Wanted: a plate to hold the belt drive at the right end of a measuring machine's bridge beam. The drive moves the carriage along the beam.

From the drive shaft's axis, the beam ends 35 mm to the left, its top is 15 mm below and its underside 127 mm below. The beam is aluminium with 6 mm walls, and its flat rear face is yours to use. A 3 mm plate covers its end. The bearing housing is 46 mm across, with a 30 mm spigot and three M4 threads on a 37 mm circle. The motor is 57 mm across, with a 22 mm pilot and four M4 threads on a 40 mm circle. It stands on the beam's side of the plate and turns the shaft through a toothed belt at 94.3 mm centres, which needs tightening.

The carriage's belt pulls to the left with 230 N, 44 mm in front of the plate. A hood leaves 57 mm to the right and 105 mm above; don't reach below the beam. Yearly number: 200.

The beam's rear face is broad and close to the shaft, so the plate can lie flat on it and reach only a little past its end. From the beam's end to the housing just 12 mm are free, and the plate is about 145 mm high there. That is stiff enough in 8 mm aluminium, which also grows with the beam as it warms.

The motor hangs straight below the shaft. With a radius of 28.5 mm it passes the beam's end plate, 32 mm away, by 3.5 mm, and it stays above the beam's underside and inside the hood.

Four M5 screws in a 30 x 40 mm pattern hold the plate to the beam's wall. The housing's spigot sits in a reamed 30 mm hole. The motor's pilot and four screws have slots with 3 mm of upright travel, so pushing the motor down tightens the belt. The outline stops 5 mm above the beam's underside. It is milled from plate in two set-ups.

CAD program (build123d, mm):

```python
"""X drive plate. Its x runs to the right and its y upward, from the shaft."""

import math
from build123d import *

Z = Vector(0, 0, 1)
CUT = Mode.SUBTRACT
STANDING = (Align.CENTER, Align.CENTER, Align.MIN)
CLEAR = {3: 3.4, 4: 4.5, 5: 5.5, 6: 6.6, 8: 9, 10: 11, 12: 13.5}  # clearance holes
GUIDE_15 = dict(w=15, h=15, waist=11, pitch=60, screw=4, hole=4.5, head=7.5, sink=5.3, top=28, gap=4.3, wide=34, long=61.4, steel=39.4, bx=26, by=26, deep=5)
RIDE = GUIDE_15["top"]  # underside of the carriage above its rails' seats on the beam
MOTOR_PILOT = 22
MOTOR_PCD = 40
FINE = dict(pitch=2, wide=10, back=0.376, land=0.254, tooth=(0.35, 0.62, 0.7), groove=(1.0, 1.4, 0.8))  # GT2 belt
COARSE = dict(pitch=5, wide=16, back=0.58, land=0.42, tooth=(0.888, 1.325, 1.2), groove=(1.9, 3.4, 1.95))  # T5 belt
MOTOR_TEETH = 20
WHEEL_TEETH = 160
PULLEY_TEETH = 16
REDUCTION_TEETH = 195
MOTOR_R, WHEEL_R, PULLEY_R = (n * p["pitch"] / math.tau for n, p in ((MOTOR_TEETH, FINE), (WHEEL_TEETH, FINE), (PULLEY_TEETH, COARSE)))
CENTRES = 100
for _ in range(20):  # the distance at which the endless belt is taut
    BELT_SLANT = math.asin((WHEEL_R - MOTOR_R) / CENTRES)
    CENTRES = (REDUCTION_TEETH * FINE["pitch"] - math.pi * (WHEEL_R + MOTOR_R) - 2 * BELT_SLANT * (WHEEL_R - MOTOR_R)) / 2 / math.cos(BELT_SLANT)
PLATE_T, TENSION_SLOT = 8, 3
HOUSING_PCD = 37
SPIGOT_D = 30
SHAFT_H = RIDE - COARSE["back"] - PULLEY_R  # the belt's upper run lies against the slide
BEAM_H = 112
X_SHAFT_X = 600
X_PLATE_HOLES = [(x, z) for x in (515, 545) for z in (28, 68)]


def ring(d, count, start=0, at=(0, 0)):
    return [(at[0] + d / 2 * math.cos(a), at[1] + d / 2 * math.sin(a)) for a in (math.radians(start + 360 * k / count) for k in range(count))]


def pegs(points, way, d, length, mode=Mode.ADD):
    """A cylinder that starts at each point."""
    with Locations(*(Plane(p, z_dir=way) for p in points)):
        Cylinder(d / 2, length, align=STANDING, mode=mode)


def holes(points, way, d, depth, sink_d=0, sink=0):
    """A hole from each point, counterbored if a size is given."""
    pegs(points, way, d, depth, CUT)
    if sink_d:
        pegs(points, way, sink_d, sink, CUT)


def outline(points, plane=Plane.XY, inset=0):
    """A sketch through corners (u, v), or (u, v, radius) where they are rounded."""
    with BuildSketch() as sketch:
        with BuildLine():
            Polyline(*(p[:2] for p in points), close=True)
        make_face()
        for p in points:
            if len(p) > 2:
                fillet(sketch.vertices().sort_by_distance((*p[:2], 0))[0], p[2])
        if inset:
            offset(amount=-inset, kind=Kind.INTERSECTION)
    face = sketch.face()
    return plane * (face if face.normal_at().Z > 0 else -face)


def prism(points, plane, length, mode=Mode.ADD, inset=0):
    extrude(outline(points, plane, inset), length, dir=plane.z_dir, mode=mode)


def slots(points, plane, length, d, depth, turn=0):
    """Slots cut from a plane into the piece; length between their centres."""
    with BuildSketch() as sketch:
        with Locations(*points):
            SlotCenterToCenter(length, d, rotation=turn)
    extrude(plane * sketch.sketch, depth, dir=-plane.z_dir, mode=CUT)


def drive_holes(origin, turn):
    """Seat of the bearing housing, and slots in which the motor tightens its belt; the plate lies under z = 0."""
    place = Pos(*origin) * Rot(0, 0, turn)
    holes([(*origin, 0)], -Z, SPIGOT_D, PLATE_T)
    holes([(place * Pos(*p)).position for p in ring(HOUSING_PCD, 3)], -Z, CLEAR[4], PLATE_T)
    slots([(CENTRES, 0)], Plane(place), TENSION_SLOT, MOTOR_PILOT + 0.5, PLATE_T)
    slots(ring(MOTOR_PCD, 4, 45, (CENTRES, 0)), Plane(place), TENSION_SLOT, CLEAR[4], PLATE_T)


rise = BEAM_H + SHAFT_H
left, low = X_PLATE_HOLES[0][0] - 12 - X_SHAFT_X, 5 - rise
with BuildPart() as part:
    prism([(left, low, 4), (30, low, 8), (30, 29, 12), (-30, 29, 12), (left, -45, 8)], Plane.XY.offset(-PLATE_T), PLATE_T)
    drive_holes((0, 0), -90)
    holes([(x - X_SHAFT_X, z - rise, 0) for x, z in X_PLATE_HOLES], -Z, CLEAR[5], PLATE_T)

result = part.part
```
